Closes the rod end of an air cylinder, guides the rod and stops the piston. Heights are from the barrel's end face, outward positive.

- Barrel: 40 mm bore, 45 mm outside, with a lobe 11 mm across round each bolt; O-ring 37 x 1.5. Piston stop at -19, meeting a ring 29 to 36 mm across.
- Four bolts on a 39.6 mm square: 7 mm shanks, 11 mm heads 7.5 high, seated at +15.
- Mounting face at +23, centring in a 35 H11 bore. Four M5 screws hold the mounting, in threads in the bolts' heads.
- Rod 16 mm; bush 16 x 18 x 15; rod seal and wiper 26 mm across, 10.2 long together.
- Braking sleeve, 22.4 mm across, reaches +10 through a 22 x 30 x 7 lip seal. Trapped air bypasses that seal through a needle valve: M8 x 0.75 retainer 7 long, 5 mm chamber, 2 mm seat.
- G1/4 port, 20 mm seat, on the needle's side.
- 10 bar working, 30 bar proof, braking peaks of about 35 bar.
- 20,000 a year.

So many features in one piece at 20,000 a year point to a die casting in A380, machined where things fit or seal. The body is a 54 mm square, 23 mm thick, with 1° of draft. Its corners are cut away 8 mm deep for the bolt heads, and cored pockets up to 21 mm deep thin the heavy metal round the nose.

The port side is milled flat at 26.5 mm from the axis, which removes the draft so that fittings seat squarely. The well behind the lip seal is 24 mm, 0.8 mm clear of the sleeve all round.

The 2 mm bypass runs 15.3 mm from the axis. That leaves 2.3 mm of metal to the well and 2.55 mm to the O-ring groove. A slot in the spigot's end keeps it open when the piston is against the stop.

The nose is 34.85 mm across and 21 mm long. The bush is pressed in from inside against a shoulder, and the wiper snaps into a groove with 3.1 mm of wall round it.

The part in CadQuery (millimetres):

```python
"""Front cap."""

from math import hypot, radians, tan

import cadquery as cq

BORE = 40
DRILL_POINT, EDGE, SMALL_EDGE = 118, 0.4, 0.2
CAP, CAP_T, CAP_R, CAP_DRAFT = 54, 23, 7, 1
PORT_FACE = 26.5  # the draft is milled off this side, to seat the fittings
BOLT_SQUARE, BOLT_HOLE = 39.6, 7.5  # this series' CETOP RP 43P mounts: 4 x M5 on a 56 circle; ISO 15552 mounts (38, M6) don't fit
NOTCH_AT, NOTCH_DEPTH, CORE_DRAFT, CAST_R = 13, 8, 1.5, 0.5
POCKET_W, POCKET_IN, POCKET_OUT = 20, 18.1, 24.5
POCKET_DEPTH, PORT_POCKET_DEPTH, NEEDLE_POCKET_DEPTH, PORT_BOSS_X = 21, 3.5, 11.5, -4
NOSE_D, NOSE_L, NOSE_R = 34.85, 21, 1  # 35 d11, for a mounting's 35 H11 bore
SPIGOT_D, SPIGOT_L, SPIGOT_END_D, SPIGOT_LEAD = BORE - 0.08, 19, 38, 2
CAP_GROOVE_D = 37.7
CAP_GROOVE_W = 2.1
CAP_GROOVE_Z = -4.5
WELL_D, WELL_Z = 24, 18  # the bore that a cushion sleeve enters, close round it to back the cushion seal
RELIEF_W, RELIEF_IN, RELIEF_DEPTH = 6, 20.7, 12  # cores out the diagonal ribs, under the barrel's lobes
MOUTH_D, MOUTH_L, CUSHION_GROOVE_D, CUSHION_GROOVE_W = 26, 2, 30, 7  # for a 22 x 30 x 7 cushion seal
GLAND_D, GLAND_DEPTH, BEAD_D, BEAD_W, BEAD_DEPTH = 26, 11.2, 28.6, 2.4, 3  # recess for rod seal and wiper
BUSH_STOP_D, BUSH_STOP_L = 17, 0.8  # the shoulder that the bush is pressed against
PORT_X, PORT_Z = 4.5, 10.5
PORT_D = 13.157
PORT_THREAD_L = 12.5
PORT_DRILL = 11.8
PORT_DRILL_L = 22
PORT_CSK = 13.6
NEEDLE_X, NEEDLE_Z, RETAINER_CSK = -9, 5.5, 8.6
RETAINER_M = 8
RETAINER_L = 7
RETAINER_TAP_L = 5.85
RETAINER_DRILL = 7.25
CHAMBER_D, CHAMBER_L, CHAMBER_LEAD, REAM_STOCK, REAM_SHORT = 5, 13.3, 0.7, 0.2, 0.5
SEAT_D, SEAT_L = 2, 25
BYPASS_D, BYPASS_R, BYPASS_ANGLE = 2, 15.3, 122  # cushion air to the needle, midway between the well and the O-ring groove
SLOT_W, SLOT_DEPTH, BYPASS_MOUTH_L = 3, 2.5, 9.5  # the bypass starts beside the cushion seal, outside its seat
LEAD_ANGLE = 30
BUSH_D = 18  # for an 18 H7 seat
BOLT_R = hypot(BOLT_SQUARE, BOLT_SQUARE) / 2
NOSE_END = CAP_T + NOSE_L
BUSH_STOP_Z = NOSE_END - GLAND_DEPTH - BUSH_STOP_L
CUSHION_SEAT = MOUTH_L + CUSHION_GROOVE_W - SPIGOT_L
BYPASS_L = SPIGOT_L + NEEDLE_Z - BYPASS_D


def point(d):
    """Height of a drill's point."""
    return d / 2 / tan(radians(DRILL_POINT / 2))


def section(*corners):
    """Half section for a revolve about z, from (diameter, z) corners."""
    return cq.Workplane("XZ").polyline([(d / 2, z) for d, z in corners]).close()


def make_cap_block():
    """The square as cast: corners cut away for the bolt heads, four cored pockets."""
    top = (0, 0, CAP_T)
    draft = tan(radians(CORE_DRAFT))
    notch = cq.Sketch().rect(CAP - 2 * NOTCH_AT, CAP - 2 * NOTCH_AT).vertices().fillet(BOLT_SQUARE / 2 - NOTCH_AT)
    notches = (
        cq.Workplane("XY", origin=top)
        .rarray(CAP, CAP, 2, 2)
        .placeSketch(notch)
        .extrude(-NOTCH_DEPTH, taper=CORE_DRAFT)
        .faces("<Z")
        .edges()
        .fillet(CAST_R)
    )

    floor = CAP_T - POCKET_DEPTH
    middle = section((0, floor), (2 * (POCKET_IN + POCKET_DEPTH * draft), floor), (2 * POCKET_IN, CAP_T), (0, CAP_T)).revolve()
    pair = cq.Workplane("XY", origin=top).rect(POCKET_W, 2 * POCKET_OUT).extrude(-POCKET_DEPTH, taper=CORE_DRAFT).cut(middle)
    # metal left round the port, and under the needle's pocket
    side = POCKET_W / 2 + 1
    needle_floor, port_floor = CAP_T - NEEDLE_POCKET_DEPTH, CAP_T - PORT_POCKET_DEPTH
    port_metal = (
        cq.Workplane("XZ")
        .polyline([
            (-side, 0),
            (-side, needle_floor),
            (PORT_BOSS_X - (port_floor - needle_floor) * draft, needle_floor),
            (PORT_BOSS_X, port_floor),
            (side, port_floor),
            (side, 0),
        ])
        .close()
        .extrude(-POCKET_OUT)
    )
    pockets = (
        pair.union(pair.rotate((0, 0, 0), (0, 0, 1), 90))
        .cut(port_metal)
        .edges()
        .filter(lambda e: e.Center().z < CAP_T - 0.1)
        .fillet(CAST_R)
    )

    outline = cq.Sketch().rect(CAP, CAP).vertices().fillet(CAP_R)
    return cq.Workplane("XY").placeSketch(outline).extrude(CAP_T, taper=CAP_DRAFT).cut(notches).cut(pockets)


def make_reliefs():
    """Cored from the barrel's side, beside each bolt hole."""
    return (
        cq.Workplane("XY")
        .polarArray((RELIEF_IN + RELIEF_W / 2 + BOLT_R) / 2, 45, 360, 4)
        .slot2D(BOLT_R - RELIEF_IN + RELIEF_W / 2, RELIEF_W)
        .extrude(RELIEF_DEPTH, taper=CORE_DRAFT)
        .faces(">Z")
        .edges()
        .fillet(CAST_R)
    )


def make_cap(boss_l):
    """The whole cap but for the rod's bore, with a nose boss_l long."""
    milled = cq.Workplane("XZ", origin=(0, PORT_FACE, 0)).rect(2 * CAP, 2 * CAP).extrude(-CAP)
    nose = cq.Workplane("XY", origin=(0, 0, CAP_T)).circle(NOSE_D / 2).extrude(boss_l).faces(">Z").edges().fillet(NOSE_R)
    # spigot with its O-ring groove
    spigot = section((0, 0), (SPIGOT_D, 0), (SPIGOT_D, SPIGOT_LEAD - SPIGOT_L), (SPIGOT_END_D, -SPIGOT_L), (0, -SPIGOT_L)).revolve()
    cap_groove = (
        cq.Workplane("XY", origin=(0, 0, CAP_GROOVE_Z))
        .circle(BORE / 2)
        .circle(CAP_GROOVE_D / 2)
        .extrude(CAP_GROOVE_W / 2, both=True)
    )
    # mouth, cushion seal groove and well
    groove = MOUTH_L - SPIGOT_L
    well = section(
        (0, -SPIGOT_L), (MOUTH_D + 2 * EDGE, -SPIGOT_L), (MOUTH_D, EDGE - SPIGOT_L), (MOUTH_D, groove), (CUSHION_GROOVE_D, groove),
        (CUSHION_GROOVE_D, CUSHION_SEAT), (WELL_D + 2 * SMALL_EDGE, CUSHION_SEAT), (WELL_D, CUSHION_SEAT + SMALL_EDGE),
        (WELL_D, WELL_Z), (0, WELL_Z),
    ).revolve()
    bolt_holes = cq.Workplane("XY").rarray(BOLT_SQUARE, BOLT_SQUARE, 2, 2).circle(BOLT_HOLE / 2).extrude(CAP_T)
    # port
    port = (
        section(
            (0, 0), (PORT_CSK, 0), (PORT_D, -(PORT_CSK - PORT_D) / 2), (PORT_D, -PORT_THREAD_L),
            (PORT_DRILL, -PORT_THREAD_L), (PORT_DRILL, -PORT_DRILL_L), (0, -PORT_DRILL_L - point(PORT_DRILL)),
        )
        .revolve()
        .rotate((0, 0, 0), (1, 0, 0), -90)
        .translate((PORT_X, PORT_FACE, PORT_Z))
    )
    # retainer thread, needle chamber and needle seat
    drill_d, drill_l = CHAMBER_D - REAM_STOCK, CHAMBER_L + REAM_SHORT
    needle = (
        section(
            (0, 0), (RETAINER_CSK, 0), (RETAINER_M, -(RETAINER_CSK - RETAINER_M) / 2), (RETAINER_M, -RETAINER_TAP_L),
            (RETAINER_DRILL, -RETAINER_TAP_L), (RETAINER_DRILL, -RETAINER_L),
            (CHAMBER_D + 2 * CHAMBER_LEAD * tan(radians(LEAD_ANGLE)), -RETAINER_L),  # lead-in for the needle's O-ring
            (CHAMBER_D, -RETAINER_L - CHAMBER_LEAD), (CHAMBER_D, -CHAMBER_L),
            (drill_d, -CHAMBER_L), (drill_d, -drill_l), (SEAT_D, -drill_l - point(drill_d) + point(SEAT_D)),
            (SEAT_D, -SEAT_L), (0, -SEAT_L - point(SEAT_D)),
        )
        .revolve()
        .rotate((0, 0, 0), (1, 0, 0), -90)
        .translate((NEEDLE_X, PORT_FACE, NEEDLE_Z))
    )
    # bypass, and the slot that keeps it open under the piston
    bypass = (
        section(
            (0, 0), (SLOT_W, 0), (SLOT_W, BYPASS_MOUTH_L), (BYPASS_D, BYPASS_MOUTH_L),
            (BYPASS_D, BYPASS_L), (0, BYPASS_L + point(BYPASS_D)),
        )
        .revolve()
        .translate((BYPASS_R, 0, -SPIGOT_L))
        .rotate((0, 0, 0), (0, 0, 1), BYPASS_ANGLE)
    )
    slot = (
        cq.Workplane("XY", origin=(0, 0, -SPIGOT_L))
        .box(BORE / 2, SLOT_W, SLOT_DEPTH, centered=(False, True, False))
        .rotate((0, 0, 0), (0, 0, 1), BYPASS_ANGLE)
    )
    return (
        make_cap_block()
        .cut(milled)
        .union(nose)
        .union(spigot)
        .cut(cap_groove)
        .cut(well)
        .cut(make_reliefs())
        .cut(bolt_holes)
        .cut(port)
        .cut(needle)
        .cut(bypass)
        .cut(slot)
    )


gland_z = NOSE_END - GLAND_DEPTH
bead_z = NOSE_END - BEAD_DEPTH
rod_bore = section(
    (0, WELL_Z), (BUSH_D + 2 * EDGE, WELL_Z), (BUSH_D, WELL_Z + EDGE), (BUSH_D, BUSH_STOP_Z),
    (BUSH_STOP_D, BUSH_STOP_Z), (BUSH_STOP_D, gland_z), (GLAND_D, gland_z),
    (GLAND_D, bead_z - BEAD_W), (BEAD_D, bead_z - BEAD_W), (BEAD_D, bead_z), (GLAND_D, bead_z),  # the wiper's bead snaps in here
    (GLAND_D, NOSE_END - EDGE), (GLAND_D + 2 * EDGE, NOSE_END), (0, NOSE_END),
).revolve()

result = make_cap(NOSE_L).cut(rod_bore)
```
